Four plug-in circuit cards stand upright on a robot's deck and must not lift or rock in their sockets when the robot is hit at 1.25 m/s. The cards are 1.6 mm thick and 16 mm apart. From the left edge of each, an ear 8 mm high sticks out 7 mm, its middle 47.6 mm above the deck. Design one piece that holds all four ears and can be taken off to change a card. The plywood deck to the left of the three rear ears is free for about 20 mm. Beside the front ear it is free for only 14.5 mm from the ear's tip: there lies the foot of a side frame, which runs forward from 13 mm behind the middle of the front card. The hall is dry, and five pieces are needed a year.

One plate with four slots can slide sideways over all the ears at once, and two screws then hold it. It is laser-cut from 1.5 mm aluminium, folded once and painted.

The upright web is 62 mm long and 58 mm high, which leaves 6 mm of metal above the slots. Each slot is 2.4 x 8.8 mm, 0.4 mm larger than the ear on every side: enough to slide on over four cards that do not stand quite true, and little enough to keep their contacts in place. The web stands 3.5 mm from the cards' edges, so the ears pass right through it and show 2 mm beyond.

The foot turns away from the cards, so its screws can be reached from above. It is 16 mm wide and 38 mm long, with two 4 mm holes 22 mm apart for tapping screws into the deck.

The model, in CadQuery:

```python
"""Card keeper. Slides sideways over the cards' ears, so that they can neither lift nor rock."""

from math import radians, cos
import cadquery as cq

sheet_t = 1.5
deck_top = 125
board_t = 1.6
board_spacer_h = 12
bus_at = (-19, -107)
bus_z = deck_top + board_spacer_h
socket_size = (37, 9, 14)
socket_depth = 8
socket_y = [43 - 16 * k for k in range(5)]  # four cards and a spare
card_ear, card_ear_y, ear_play = (7, 8), 28, 0.4  # each card's ear stands in a slot of the keeper
keeper_y, keeper_l, keeper_h, keeper_foot, keeper_foot_l = -88, 62, 58, 16, 38
keeper_screws = [(-9.5, -23), (-9.5, -1)]

back, rear = 2 * sheet_t, -keeper_l / 2  # back: from the bend's outer corner to where its radius begins
ear_z = bus_z + board_t + socket_size[2] - socket_depth + card_ear_y - deck_top
ears = [(bus_at[1] + y - keeper_y, ear_z) for y in socket_y[:4]]

web = (
    cq.Workplane("YZ")
    .center(0, (back + keeper_h) / 2)
    .rect(keeper_l, keeper_h - back)
    .extrude(-sheet_t)
    .edges("|X and >Z")
    .fillet(3)
)
slots = (
    cq.Workplane("YZ")
    .pushPoints(ears)
    .rect(board_t + 2 * ear_play, card_ear[1] + 2 * ear_play)
    .extrude(-sheet_t)
)

# The foot and its bend, in profile
outer, inner = back * cos(radians(45)), (back - sheet_t) * cos(radians(45))
foot = (
    cq.Workplane("XZ", origin=(0, rear + keeper_foot_l, 0))
    .moveTo(-keeper_foot, 0)
    .lineTo(-back, 0)
    .threePointArc((-back + outer, back - outer), (0, back))
    .lineTo(-sheet_t, back)
    .threePointArc((-back + inner, back - inner), (-back, sheet_t))
    .lineTo(-keeper_foot, sheet_t)
    .close()
    .extrude(keeper_foot_l)
    .edges("|Z and <X")
    .fillet(2)
)
screw_holes = cq.Workplane("XY").pushPoints(keeper_screws).circle(4 / 2).extrude(sheet_t)

result = web.cut(slots).union(foot.cut(screw_holes))
```
